A short strut beside the ankle of a walking exoskeleton keeps the foot plate from rolling sideways, and this is its middle piece, between two bought M8 rod ends with right-hand threads. The eyes stand 138 mm apart, and the lower one must be adjustable by 2.5 mm either way, in half turns, to tilt the sole; each rod end's thread starts 17 mm from the middle of its eye and ends at 42 mm, and each is locked by a nut 4 mm thick. The strut is pushed and pulled with up to 3.2 kN, close to the floor and its dirt, and four are needed a year.

The length follows from the rod ends. At the lower eye, the 17 mm before the thread, the 4 mm nut and 2.5 mm of adjustment need 23.5 mm between eye and barrel. With the barrel midway between the eyes, that allows at most 91 mm, and I take 90. Each rod end then sits 18 mm deep, and the lower one still has 15.5 mm, nearly two diameters, at its longest setting.

The threads are tapped 22 mm deep, so the shortest setting, at 20.5 mm, doesn't touch bottom. The middle stays solid.

A diameter of 16 mm leaves 4 mm of wall round the M8 thread. That is about 150 mm², or 21 MPa at 3.2 kN, so the rod ends are the weaker link.

It is plain 7075 bar, turned, tapped from both ends, milled with two flats and anodised. Chamfers of 1.5 mm break the edges.

If the barrel were round all over, no spanner could hold it while the nuts are tightened against its ends. So it has two flats halfway along, 13 mm apart and 10 mm long, which take the same size of spanner as the nuts. The bar is solid there and keeps about 182 mm², so they don't weaken it below the threaded ends.

The part in CadQuery (millimetres):

```python
"""Strut barrel. Sets the sole's tilt: each half turn of the lower rod end gives 1 degree, up to 4 each way."""

import cadquery as cq

PITCH = {3: 0.5, 4: 0.7, 5: 0.8, 6: 1, 8: 1.25}
STRUT_D = 16
STRUT_L = 90
STRUT_THREAD = 22
FLATS_W, FLATS_L = 13, 10  # for a spanner: distance across, length


def tap(body, face, d, depth):
    """Blind threads; the core hole goes three pitches deeper."""
    body = body.faces(face).workplane(origin=(0, 0, 0)).hole(d, depth)
    return body.faces(face).workplane(origin=(0, 0, 0)).hole(core_of(d), depth + 3 * PITCH[d])


def core_of(d):
    return round(d - PITCH[d] + 0.01, 1)


barrel = cq.Workplane("XY").circle(STRUT_D / 2).extrude(STRUT_L).faces("<Z or >Z").edges().chamfer(1.5)
for end in (">Z", "<Z"):
    barrel = tap(barrel, end, 8, STRUT_THREAD)

# the flats hold it while the nuts are tightened
flats = (
    cq.Workplane("XY", origin=(0, 0, STRUT_L / 2))
    .pushPoints([(side * (FLATS_W + STRUT_D) / 2, 0) for side in (-1, 1)])
    .box(STRUT_D, STRUT_D, FLATS_L)
)

result = barrel.cut(flats)
```
